This is the hinged carrier of a nut gate: it turns on a pin and holds a separate gate plate in front. All sizes are from the pin's axis, with the gate shut.

- Pin 6.92 mm in diameter, in a fork 31.8 mm wide inside.
- The gate plate's back face is 9.5 mm ahead. Two M4 screws come through it, 27 and 37 mm up, and reach 4 mm behind that face.
- A nut stopper, 31 mm wide, fills the space from 1 to 4.6 mm ahead, from 8 mm up. From 47 mm up it is thicker and blocks the way.
- A torsion spring, about 10 mm across and 18 mm long, sits round the pin. Its short leg pushes this part shut.

A passing nut opens the gate about 31°. It must stop by itself at 60°, against the stopper's rear face. 400 a year, close to weld spatter.

Between stopper and gate plate there are 4.9 mm. A 4 mm sheet fits with 0.9 mm to spare and gives the M4 screws one diameter of thread, so the plate needs no nuts.

The leaf is S235, laser-cut, with two ears bent back round the pin. It is 31 mm wide, 0.4 mm a side inside the fork, and the 23 mm between the ears holds the spring. The pin holes are reamed in line after bending, 7 H8.

A tongue 14 mm wide rises to 43 mm, past the upper screw and 4 mm short of the stopper's thick part.

Each ear also has a lug. At 60° the lugs lie flat on the stopper's rear face and overlap it by 3.5 mm, so the gate stops without an extra piece. They are part of the ears' outline and cost only some laser path. The leaf is blackened.

The model, in build123d:

```python
"""Gate leaf. The pin's axis is Z; +X is ahead and +Y is up."""

from math import atan2, degrees, sqrt
from build123d import *

SHEET = 2
CYLINDER_FLANGE_T, BLOCK_T, TUBE_FLANGE_T = 4, 15, 6
TUBE_FLANGE_AT = CYLINDER_FLANGE_T + BLOCK_T
TUBE_EXPOSED = 262
HEAD_AT = TUBE_FLANGE_AT + TUBE_FLANGE_T + TUBE_EXPOSED
HEAD_T = 18
HEAD_SCREW = 4
PASSAGE_W, PASSAGE_H = 15, 8.5
CHUTE_RAIL_T = 8
CHUTE_W = PASSAGE_W + 2 * CHUTE_RAIL_T
FLOOR_AT = HEAD_AT + HEAD_T + SHEET
HINGE_AHEAD, HINGE_BELOW, HINGE_HOLE, GATE_OPENS = 19, 58, 7, 60
GATE_SCREWS_AT = (-21, -31)
LEAF_T, LEAF_TOP, LEAF_TONGUE_W, LEAF_TONGUE_R = 4, -15, 14, 3
LEAF_LUG_L = 11.5
LEAF_LUG_W = 3
GATE_EAR_R = 7
GATE_AT = FLOOR_AT + PASSAGE_H


def frame(origin, z_dir, x_dir=None):
    return Location(Plane(origin=origin, x_dir=x_dir, z_dir=z_dir))


def bent_section(corners, thickness, radius):
    """The section of a bent sheet, from the corners of its middle line."""
    with BuildSketch(mode=Mode.PRIVATE) as section:
        with BuildLine():
            FilletPolyline(*corners, radius=radius + thickness / 2)
        trace(line_width=thickness)
    return section.sketch.clean()


GATE_FACE = GATE_AT - HEAD_AT - HINGE_AHEAD  # the gate plate's inner face


def touch(point, way):
    """Where a line from a point touches the round end of an ear."""
    return point.normalized().rotate(Axis.Z, way * degrees(atan2(sqrt(point.length ** 2 - GATE_EAR_R ** 2), GATE_EAR_R))) * GATE_EAR_R


def leaf_ear():
    """The outline of the leaf's ear, from the gate plate round the pin, with its stop lug."""
    heel = FLOOR_AT - HEAD_AT - HINGE_AHEAD
    root, tip, back = (Vector(*corner).rotate(Axis.Z, GATE_OPENS) for corner in ((heel, 0), (heel, LEAF_LUG_L), (heel - LEAF_LUG_W, LEAF_LUG_L)))
    with BuildSketch(mode=Mode.PRIVATE) as ear:
        Circle(GATE_EAR_R)
        Rectangle(GATE_FACE, 2 * GATE_EAR_R, align=(Align.MIN, Align.CENTER))
        Polygon(root, tip, back, touch(back, 1), align=None)
    return ear.sketch


web, side, tip = GATE_FACE - LEAF_T / 2, (CHUTE_W - LEAF_T) / 2, -2 * LEAF_LUG_L
with BuildPart() as leaf:
    with BuildSketch(Plane.XZ):
        add(bent_section([(tip, -side), (web, -side), (web, side), (tip, side)], LEAF_T, LEAF_T))
    extrude(amount=LEAF_LUG_L, both=True)
    extrude(leaf_ear(), amount=CHUTE_W / 2, both=True, mode=Mode.INTERSECT)
    with Locations((web, 0, 0)):
        Box(LEAF_T, HINGE_BELOW + LEAF_TOP, LEAF_TONGUE_W, align=(Align.CENTER, Align.MIN, Align.CENTER))
    fillet(leaf.edges().filter_by(Axis.X).group_by(Axis.Y)[-1], LEAF_TONGUE_R)
    Cylinder(HINGE_HOLE / 2, CHUTE_W, mode=Mode.SUBTRACT)
    with Locations(*[frame((web, HINGE_BELOW + at, 0), (1, 0, 0)) for at in GATE_SCREWS_AT]):
        Cylinder(HEAD_SCREW / 2, LEAF_T, mode=Mode.SUBTRACT)

result = leaf.part
```
